- Turns the gripper under a delta robot's platform.
- Datum: the platform's mid-plane, z up.
- Two sealed bearings, 17 × 30 × 7 mm, centred at z = 3.5 and −23.5. A spacer separates their inner rings, and a 2 mm slinger lies on the upper one.
- Drive from above: a universal joint's hub with a 12 mm square hole, from z = 15 to 28.5.
- Tool face at z = −44, to ISO 9409-1-31.5-4-M5: four M5 on 31.5 mm, a 20 mm recess and a 5 mm pin hole at 45°.
- Torque up to 20 Nm. Tool loads: 180 N down, or 150 N sideways at z = −161.
- Food area, hosed daily.
- Yearly need: 30.

Drive square, bearing seat and tool flange must run true to each other, so they are one piece, turned from bar. Stainless 420 resists washing and can be hardened; at 32 HRC the seat and square keep their size.

The sideways load bends the 17 mm seat at its lower shoulder: 150 N × 134 mm = 20 Nm, or 42 MPa. The square is 11.96 mm, a close fit in the hub, and 20 Nm twists it to about 56 MPa.

A 20.8 mm shoulder under the lower bearing touches only the inner ring. Above the upper bearing an M17 × 1 thread takes a lock nut, which clamps slinger, rings and spacer together. A relief groove lets the grinding wheel run out before the thread.

The flange is 40 mm across and 16 mm thick, room for M5 threads 8 mm deep. The seat, recess and pin hole are ground after hardening.

The model, in build123d:

```python
"""Spindle."""

from math import cos, radians, sin
from typing import NamedTuple
from build123d import *

PLATFORM_T = 14
PLATFORM_UNDER = 27
BEARING_BORE = 17
BEARING_W = 7
BEARING_RING = 21.2
FLANGE_D, FLANGE_TOP, FLANGE_FACE, FLANGE_PCD, FLANGE_RECESS, RECESS_DEPTH = 40, -28, -44, 31.5, 20, 4  # ISO 9409-1-31.5-4-M5
TOOL_DOWEL_D = 5
LOWER_CROSS_Z = 43
YOKE_L = 28
STUB_W, STUB_D, STUB_PLAY, STUB_END = 12, 15.5, 0.04, 15  # a square carries the torque into each yoke
LEAD_IN = 0.5
BEARING_Z = (-PLATFORM_UNDER, PLATFORM_T / 2 - BEARING_W)  # one flush with each end of the platform's bore
Z = Vector(0, 0, 1)
UP = (Align.CENTER, Align.CENTER, Align.MIN)
PITCH = {3: 0.5, 4: 0.7, 5: 0.8, 6: 1, 8: 1.25, 10: 1.5, 12: 1.75, 16: 2, 20: 2.5}


class Drilling(NamedTuple):
    """A hole from its mouth along its way. kind: drill, tap or ream; seat: a counterbore's diameter and depth."""
    at: tuple
    way: Vector
    d: float
    depth: float
    kind: str = "drill"
    blind: bool = False
    seat: tuple = None
    fine: float = None

    @property
    def pitch(self):
        return self.fine or PITCH[self.d]

    @property
    def drilled(self):
        """Diameter and depth of the drilling under a thread or a reamer."""
        if self.kind == "tap":
            return round(self.d - self.pitch + 0.01, 1), self.depth + 2.5 * self.pitch * self.blind
        return (round(self.d - 0.2, 1), self.depth + self.blind) if self.kind == "ream" else (self.d, self.depth)


def ring(pcd, count, first=0):
    return [polar(pcd / 2, first + 360 * k / count) for k in range(count)]


def polar(r, angle):
    return r * cos(radians(angle)), r * sin(radians(angle))


FLANGE_HOLES = [*[Drilling((x, y, FLANGE_FACE), Z, 5, 8, "tap", True) for x, y in ring(FLANGE_PCD, 4)], Drilling((*polar(FLANGE_PCD / 2, 45), FLANGE_FACE), Z, TOOL_DOWEL_D + 0.01, 10, blind=True)]  # H7


def drill(holes):
    """Cuts the holes from the part being built."""
    tools = []
    for h in holes:
        mouth = Plane(h.at, z_dir=h.way)
        tools += [Solid.make_cylinder(d / 2, depth + 1, mouth.offset(-1)) for d, depth in {(h.d, h.depth), h.drilled, h.seat or h.drilled} if d >= h.d or h.blind]
    for tool in tools:
        add(tool, mode=Mode.SUBTRACT)


def half_section(points):
    """The half section of a round piece about z, from (radius, z) corners."""
    with BuildSketch(Plane.XZ) as section:
        with BuildLine():
            Polyline(*points, close=True)
        make_face()
    return section.sketch


def disc(d, start, end, mode=Mode.ADD, at=((0, 0),)):
    """A cylinder along z in the part being built."""
    with Locations(*[(x, y, min(start, end)) for x, y in at]):
        Cylinder(d / 2, abs(end - start), align=UP, mode=mode)


def sleeve(d, bore, start, end):
    with BuildPart() as part:
        disc(d, start, end)
        disc(bore, start, end, Mode.SUBTRACT)
    return part.part


def square_stub(root, tip):
    """Adds the square end that a yoke takes to the part being built."""
    with BuildSketch(Plane.XY.offset(root)) as section:
        Rectangle(STUB_W - STUB_PLAY, STUB_W - STUB_PLAY)
        Circle(STUB_D / 2, mode=Mode.INTERSECT)
    stub = extrude(section.sketch, tip - root, mode=Mode.PRIVATE)
    add(stub.chamfer(LEAD_IN, None, stub.faces().sort_by(Axis.Z)[-1 if tip > root else 0].edges()))


SPINDLE_R, SPINDLE_TOP, SPINDLE_STEP = BEARING_BORE / 2 + 0.005, LOWER_CROSS_Z - STUB_END, LOWER_CROSS_Z - YOKE_L
SPINDLE_RELIEF = (PLATFORM_T / 2 - 1, PLATFORM_T / 2 + 1)
SPINDLE_RELIEF_D = 15.6
RING_FACE_D = BEARING_RING - 0.4


def spindle_outside(stock=0):
    """From the stub's root to the flange; the bearing seat is ground, and has that stock before."""
    shoulder, thread = RING_FACE_D / 2, BEARING_BORE / 2
    return [(STUB_D / 2, SPINDLE_STEP), (thread, SPINDLE_STEP - thread + STUB_D / 2), (thread, SPINDLE_RELIEF[1]), (SPINDLE_R + stock, SPINDLE_RELIEF[0]), (SPINDLE_R + stock, BEARING_Z[0]),
            (shoulder, BEARING_Z[0]), (shoulder, FLANGE_TOP), (FLANGE_D / 2 - LEAD_IN, FLANGE_TOP), (FLANGE_D / 2, FLANGE_TOP - LEAD_IN), (FLANGE_D / 2, FLANGE_FACE)]


with BuildPart() as part:
    revolve(half_section([(0, SPINDLE_STEP), *spindle_outside(), (0, FLANGE_FACE)]), Axis.Z)
    square_stub(SPINDLE_STEP, SPINDLE_TOP)
    add(sleeve(BEARING_RING, SPINDLE_RELIEF_D, *SPINDLE_RELIEF), mode=Mode.SUBTRACT)
    disc(FLANGE_RECESS, FLANGE_FACE, FLANGE_FACE + RECESS_DEPTH, Mode.SUBTRACT)
    drill(FLANGE_HOLES)

result = part.part
```
